This flange is the turning face of a robot joint. Datum: its underside, z outwards, angles from +x.

Underneath, three carrier posts meet it at z 0 and take M3 cap screws on 25 mm, at 0, 120 and 240°. Three 3 mm planet pins stand 2.1 mm proud of that plane at radius 12, at 60, 180 and 300°, each pushing with 198 N. A 35 × 44 × 5 mm bearing sits round the flange from z 0.8, its inner ring 37.5 mm outside. A 4 × 9 × 4 mm bearing for the motor shaft sits inside from z 1.

The housing's front opening is 35 mm, with its face at z 6.8; the flange must stand proud of it. The moving link uses M3 screws on 25 mm at 30/150/270° and on 27 mm at 90/210/330°, plus 4 mm dowels on 20.5 mm at 60/180/300°.

Loads are 500 N sideways, 125 N inwards and 14.25 N m. Up to 80 °C; 2,000 yearly.

Threads, dowels, screws and pins crowd a 34 mm face, so I take 7075-T6 for strong threads in little depth. It is turned from bar with both bearing seats in one chucking, which keeps the motor shaft in line with the output.

The height is 7.6 mm, 0.8 mm proud of the housing. The link's dowel holes lie over the planet pins: 4 mm from above and 2.8 mm from below leave 0.8 mm between them. Each pin bears on 3 × 1.5 mm after the 0.3 mm chamfers on hole and pin, so 198 N makes 44 MPa.

A 37.5 mm collar at the foot stops the outer bearing, whose seat is 35.005 mm. The press is light because warm aluminium tightens it. The inner bearing's seat is 9.02 mm, for bonding, since there warmth would loosen a press. Counterbores 3.1 mm deep sink the M3 heads below the face.

The part in build123d (millimetres):

```python
"""Output flange."""

from math import cos, radians, sin, tan
from build123d import *

gear_housing_l, motor_housing_l = 17.5, 27.7
base_flange_t = 1.3
cover_t = 1
flange_d, flange_proud = 34, 0.8
rim_chamfer, lead_in, edge_break = 0.4, 0.3, 0.15
glue_gap = 0.02
thin_ring_press = 0.005
m3_depth, m3_drilled = 5, 6
dowel_drilled = 4
output_threads = ((25, 30), (27, 90))  # circle, angle from a flange screw
output_dowel_d, output_dowel_circle = 4, 20.5
flange_screw_circle, flange_cbore_d, flange_cbore_depth = 25, 5.8, 3.1
recess_d, recess_depth = 12.6, 0.4
M3 = (3, 0.5, 2.5, 3.2)
front_bearing = (35, 44, 5, 37.5)  # 6707-2RS
pilot_bearing = (4, 9, 4, 5.6)  # 684-2RS
pilot_seat_d = pilot_bearing[1] + glue_gap  # fit F6: the bore is open to the front, so the outer ring is bonded
flange_seat_d = front_bearing[0] + thin_ring_press
shoulder_t = 0.8
shoulder_h = 1
seal_relief = 0.2
module = 0.5
sun_teeth, planet_teeth, planet_count = 12, 36, 3
orbit_r = module * (sun_teeth + planet_teeth) / 2
planet_angle = 180 / planet_count  # from a flange screw
pin_d = 3
pin_hole_drilled = 2.8
base_z = cover_t
housing_z = base_z + base_flange_t
seam_z = housing_z + motor_housing_l
face_z = seam_z + gear_housing_l
front_bearing_z = face_z - shoulder_t - seal_relief - front_bearing[2]
flange_z = front_bearing_z - shoulder_t


def polar(r, angle):
    return r * cos(radians(angle)), r * sin(radians(angle))


def spaced(count, first=0):
    return [first + 360 * k / count for k in range(count)]


def half_section(corners):
    """The sketch that a turned piece is revolved from."""
    with BuildSketch(Plane.XZ) as sketch:
        Polygon(*[(d / 2, z) for d, z, *_ in corners], align=None)
        for d, z, *cut in corners:
            if cut:
                chamfer(sketch.vertices().sort_by_distance((d / 2, z))[0], cut[0])
    return sketch.sketch


def tapped_holes(screw, depth, drilled, places, mouth=0.0):
    """Blind threads, drawn at their major diameter, with the tap drill's hole below them."""
    d, _, drill, _ = screw
    point = drill / 2 * tan(radians(20))
    with BuildPart() as hole:
        revolve(half_section([(0, 0), (d + 2 * mouth, 0), *([(d, -mouth)] if mouth else []), (d, -depth), (drill, -depth), (drill, -drilled), (0, -drilled - point)]), Axis.Z)
    return [place * hole.part for place in places]


flange_h = face_z + flange_proud - flange_z
flange_seat_h = shoulder_t + front_bearing[2] - seal_relief
output_flange_section = [
    (front_bearing[3], 0), (front_bearing[3], shoulder_t),
    (flange_seat_d, shoulder_t), (flange_seat_d, flange_seat_h, lead_in),
    (flange_d, flange_seat_h), (flange_d, flange_h, rim_chamfer),
    (recess_d, flange_h), (recess_d - 2 * recess_depth, flange_h - recess_depth),
    (pilot_seat_d, flange_h - recess_depth, edge_break), (pilot_seat_d, shoulder_h),
    (pilot_bearing[1] - shoulder_h, shoulder_h), (pilot_bearing[1] - shoulder_h, 0)]

with BuildPart() as flange:
    revolve(half_section(output_flange_section), Axis.Z)
    with Locations((0, 0, flange_h)):
        with PolarLocations(flange_screw_circle / 2, planet_count):
            CounterBoreHole(M3[3] / 2, flange_cbore_d / 2, flange_cbore_depth)
        # Dowel holes and threads for the moving link
        with PolarLocations(output_dowel_circle / 2, planet_count, planet_angle):
            CounterSinkHole(output_dowel_d / 2, output_dowel_d / 2 + edge_break, dowel_drilled, 90)
    places = [Pos(*polar(circle / 2, a), flange_h) for circle, first in output_threads for a in spaced(planet_count, first)]
    add(tapped_holes(M3, m3_depth, m3_drilled, places, edge_break), mode=Mode.SUBTRACT)
    # Seats of the planet pins
    with Locations(*[Pos(*polar(orbit_r, a)) * Rot(X=180) for a in spaced(planet_count, planet_angle)]):
        CounterSinkHole(pin_d / 2, pin_d / 2 + lead_in, pin_hole_drilled, 90)

result = flange.part
```
